Two short aerial posts stand on a drone's upper decks. Between each post and its deck goes a separate base, which is this part; 200 are needed a year.
- The post ends in a flange of 38 mm diameter, 2.5 mm thick.
- A sleeve of 7.6 mm diameter projects 6.3 mm below the flange, on the post's axis. It guides the aerial's lead through this part and the deck, and must not stick out under the deck.
- The deck is 2.5 mm thick with an 8 mm hole for the sleeve.
- Three M3 × 12 countersunk screws, evenly spaced 14.3 mm from the axis, go from the flange's top into nuts under the deck, 1.5 mm high.
- It carries only the light post and knocks from handling, outdoors. Every gram counts.

The sleeve and the screws between them leave a narrow choice of thickness. To hide the sleeve, base and deck together need 6.3 mm, so the base must be at least 3.8 mm thick. For the screws to fill their nuts it may be 5.5 mm at most. A 4 mm sheet does both and leaves 0.2 mm below the sleeve.

A flat disc with holes is a plain laser job, in 5052-H32 aluminium, which stands up to weather uncoated. It has the flange's diameter of 38 mm, so the flange is supported to its edge. The middle hole is 8 mm and the screw holes are 3.4 mm.

Between the screws, three curved windows, 8 mm wide, take out a quarter of the metal. They leave 3.5 mm both to the rim and to the middle hole, and the metal under the screws stays whole.

CAD program (FreeCAD, mm):

```python
"""Post foot."""

import math
import FreeCAD as App
import Part
from FreeCAD import Vector

CLEAR = {2.5: 2.9, 3: 3.4, 4: 4.5, 5: 5.5}  # clearance holes
POST_FOOT_D = 38
POST_FOOT_T = 4
POST_SCREW_R = 14.3
POST_PILOT = 8
POST_WINDOW = (11.5, 8)  # in its foot, between the screws: radius and size


def ring_of(radius, count, start=0):
    turns = [math.radians(start + 360 * i / count) for i in range(count)]
    return [(radius * math.cos(a), radius * math.sin(a)) for a in turns]


POST_SCREWS = ring_of(POST_SCREW_R, 3)


def arc_slot(radius, size, half_angle, height):
    """A round-ended slot along an arc about the origin, centred on +x."""
    a = math.radians(half_angle)
    r = size / 2
    along = Vector(math.cos(a), math.sin(a), 0)
    inner = along * (radius - r)
    outer = along * (radius + r)
    tip = along * radius + Vector(-math.sin(a), math.cos(a), 0) * r

    def below(p):
        return Vector(p.x, -p.y, 0)

    edges = [
        Part.Arc(below(outer), Vector(radius + r, 0, 0), outer).toShape(),
        Part.Arc(outer, tip, inner).toShape(),
        Part.Arc(inner, Vector(radius - r, 0, 0), below(inner)).toShape(),
        Part.Arc(below(inner), below(tip), below(outer)).toShape(),
    ]
    return Part.Face(Part.Wire(edges)).extrude(Vector(0, 0, height))


foot = Part.makeCylinder(POST_FOOT_D / 2, POST_FOOT_T)
cuts = [Part.makeCylinder(POST_PILOT / 2, POST_FOOT_T)]
for x, y in POST_SCREWS:
    cuts.append(Part.makeCylinder(CLEAR[3] / 2, POST_FOOT_T, Vector(x, y, 0)))
window = arc_slot(POST_WINDOW[0], POST_WINDOW[1], 12, POST_FOOT_T)
for i in range(len(POST_SCREWS)):
    turn = 60 + 360 * i / len(POST_SCREWS)
    cuts.append(window.rotated(Vector(0, 0, 0), Vector(0, 0, 1), turn))

result = foot.cut(cuts)
Part.show(result)
```
